Inside a dry pressure hull, a 2.28 mm aluminium tray carries motor controllers and computers. Something has to join it to the hull's aluminium end plug and lead its heat there.

Zero is the plug's inner face on the hull's axis; x across, y into the hull, z up. The tray's underside is at z 0, and at this end it is 60 mm wide. The plug has M3 threads at x ±24, z −3.2, 9 mm deep. Cable fittings stand above and below: nut corners come down to z 3.9 and up to z −6.9. Screw heads on the tray should keep near x ±12, between the stems above.

When the tube is off for service, the tray sticks out unsupported: 0.7 kg with wiring, centred 145 mm from the plug. One per vehicle, 100 a year.

The gap under the tray is only 6.9 mm, so I use standard flat bar, 19.05 × 6.35 mm, sawn to the tray's 60 mm. Aluminium leads the heat from the tray into the plug, and a bar needs no other shaping than drilling.

Two 3.4 mm holes run through its 19 mm depth at x ±24, at mid-thickness, for long M3 screws into the plug. The unsupported tray gives 0.7 × 9.81 × 0.145 = 1 N m. With a lever of 3.2 mm from screw to edge, that is about 160 N in each screw, which M3 carries easily.

The tray is held by two M3 threads tapped through the bar at x ±12. They lie 3 mm past the bar's middle, 12.5 mm from the plug. From there to the outer edge, over which the tray would tip, are 6.5 mm, so these screws see under 70 N each.

CAD program (build123d, mm):

```python
"""Tray foot. It holds the tray to the plug between two rows of ports, and passes its heat on.

Here y 0 is the bar's middle: the plug's inner face lies at y -9.525. x and z are as in the brief.
"""

from collections import namedtuple
from build123d import *

M3_CLEAR = 3.4
TRAY_NECK = 30
TRAY_FOOT, FOOT_BOLT_X, TRAY_SCREW = (2 * TRAY_NECK, 19.05, 6.35), 24, (12, 3)  # the tray's screws stand clear of the ports' stems
PITCH = {2.5: 0.45, 3: 0.5, 4: 0.7, 5: 0.8, 6: 1, 8: 1.25, 10: 1.5}
DOWN = (0, 0, -1)
BELOW = (Align.CENTER, Align.CENTER, Align.MAX)
SIGNS = (-1, 1)
Bore = namedtuple("Bore", "at along d depth tapped blind sunk", defaults=(False, False, 0))


def flipped(points, x=-1, y=1):
    return [(x * p[0], y * p[1], *p[2:]) for p in points]


def both_sides(half):
    return half + flipped(half)[::-1]


def core_of(h):
    """Diameter and full depth of the drill that makes a hole."""
    if not h.tapped:
        return h.d, h.depth
    return round(h.d - PITCH[h.d] + 0.01, 1), h.depth + 2 * PITCH[h.d] * h.blind


def drill(holes):
    cutters = []
    for h in holes:
        d, depth = core_of(h)
        steps = [(h.d / 2, h.depth)] + [(d / 2, h.depth), (d / 2, depth)] * (h.tapped and h.blind)
        mouth = [(h.sunk / 2 + 0.6, -0.6), (h.d / 2, (h.sunk - h.d) / 2)] if h.sunk else [(h.d / 2, -0.6)]
        profile = [(0, -0.6), *mouth, *steps, (0, depth + 0.3 * d * h.blind)]
        section = Face(Wire.make_polygon([(r, 0, z) for r, z in profile]))
        cutters.append(Solid.revolve(section, 360, Axis.Z).moved(Plane(h.at, z_dir=h.along).location))
    add(cutters, mode=Mode.SUBTRACT)


TRAY_FOOT_HOLES = [*(Bore((s * FOOT_BOLT_X, TRAY_FOOT[1] / 2, -TRAY_FOOT[2] / 2), (0, -1, 0), M3_CLEAR, TRAY_FOOT[1]) for s in SIGNS),
                   *(Bore((*p, 0), DOWN, 3, TRAY_FOOT[2], True) for p in both_sides([TRAY_SCREW]))]

with BuildPart() as foot:
    Box(*TRAY_FOOT, align=BELOW)
    drill(TRAY_FOOT_HOLES)

result = foot.part
```
